The upper leaf of a nose hinge in a toy kart. It lets a bearing brick lean to the angle of the steering column.

- Datum: the hinge line, x along it, z up with the leaf level.
- Base: two upright cheeks with inner faces at x = ±6.7, their tops rounded to 2.7 mm about the line, each with a 3.0 mm hole on the line. Above the hole a ramp cuts the inner face back, from x = ±6.7 at z = 1.8 to x = ±7.2 at z = 2.7. They spring a little.
- The base's floor lies at z = -2.4. Between the cheeks, at the rear, a wall 10.4 mm wide rises to z = 2.9.
- On top: a 1x2 brick with its underside at z = 4.0 and sockets for studs (4.85 mm across, 1.7 high) at x = ±4.
- Motion: level to 26 degrees forward, set once.
- Load: 5 N along x, acting at z = 9.8.
- It snaps in and out by hand.
- Needed: 200,000 a year.

Between the brick at 4.0 mm and the rear wall at 2.9 there is room for a 1.1 mm plate, so that is the leaf: 15.8 x 7.8 mm, flat below, with two hollow studs on top. Level, it rests on the wall. Leaning forward, its underside passes the rounded cheeks with 0.2 mm to spare.

Two lugs, 1.1 mm thick, hang from it. Their outer faces are at 6.6 mm, 0.1 inside the cheeks, and their 2.2 mm radius clears the floor by 0.2. They run outside the ends of the rear wall.

Each lug has a pivot 2.9 mm thick and 0.5 long, of which 0.4 sits in the cheek's hole. The cheek's ramp leads it in, as it opens to 7.2 mm and the pivot's tip stands at 7.1; the 0.1 mm chamfer on the tip only eases the edge. A blind bore keeps the pivot from being a solid lump. The thin plate bends with the lugs as they snap, which spares the lugs' roots.

ABS suits the stud grip and this small deflection. The leaf is injection moulded, with two slides for the pivots, which a straight pull could not release.

The part in FreeCAD (millimetres):

```python
"""Hinge top."""

import FreeCAD as App
import Part
from FreeCAD import Vector

PITCH, GAP = 8, 0.2
UNIT = PITCH - GAP
BRICK = 9.6
STUD, STUD_H = 4.85, 1.7
BAR = 3.2  # the system's round bar, and the mouth of a hollow stud
BAR_ROOT = 3.05  # that bore narrows to this at the stud's root, for a wall that fills
TOP = 1.1
PLAY, LEAD_IN = 0.1, 0.2
PIVOT, PIVOT_Z = 3, 5.6
LEAF = BRICK - PIVOT_Z  # from the pivot to the top face: the hinge closes to one brick
CHEEK, CHEEK_R = 1.1, 2.7
CHEEK_X = PITCH - GAP - CHEEK  # the cheeks' inner faces
CATCH = 0.4  # of the pivots in the cheeks


def size(studs):
    return studs * PITCH - GAP


def turned(*outline):
    """A body of revolution about z, from its corners (radius, z)."""
    points = [Vector(radius, 0, z) for radius, z in outline]
    face = Part.Face(Part.makePolygon(points + points[:1]))
    return face.revolve(Vector(0, 0, 0), Vector(0, 0, 1), 360)


def stud():
    r, mouth, root = STUD / 2, BAR / 2, BAR_ROOT / 2
    return turned((root, 0), (r, 0), (r, STUD_H - LEAD_IN), (r - LEAD_IN, STUD_H), (mouth, STUD_H))


lug, r = CHEEK_X - PLAY, PIVOT / 2 - PLAY / 2
lug_r = CHEEK_R - 0.5

pivot = (
    turned((r - 1, 0), (r, 0), (r, CATCH), (r - PLAY, CATCH + PLAY), (r - 1, CATCH + PLAY))
    .rotated(Vector(0, 0, 0), Vector(0, 1, 0), 90)
    .translated(Vector(lug, 0, 0))
)
arc = Part.Arc(Vector(lug, -lug_r, 0), Vector(lug, 0, -lug_r), Vector(lug, lug_r, 0))
sides = Part.makePolygon([
    Vector(lug, lug_r, 0),
    Vector(lug, lug_r, LEAF - TOP),
    Vector(lug, -lug_r, LEAF - TOP),
    Vector(lug, -lug_r, 0),
])
outline = Part.Wire([arc.toShape()] + sides.Edges)
right = Part.Face(outline).extrude(Vector(-CHEEK, 0, 0)).fuse(pivot)
left = right.mirror(Vector(0, 0, 0), Vector(1, 0, 0))

top = Part.makeBox(size(2), UNIT, TOP, Vector(-size(2) / 2, -UNIT / 2, LEAF - TOP))
top = top.fuse(right).fuse(left)
for x in (-PITCH / 2, PITCH / 2):
    top = top.fuse(stud().translated(Vector(x, 0, LEAF)))

result = top.removeSplitter()
Part.show(result)
```
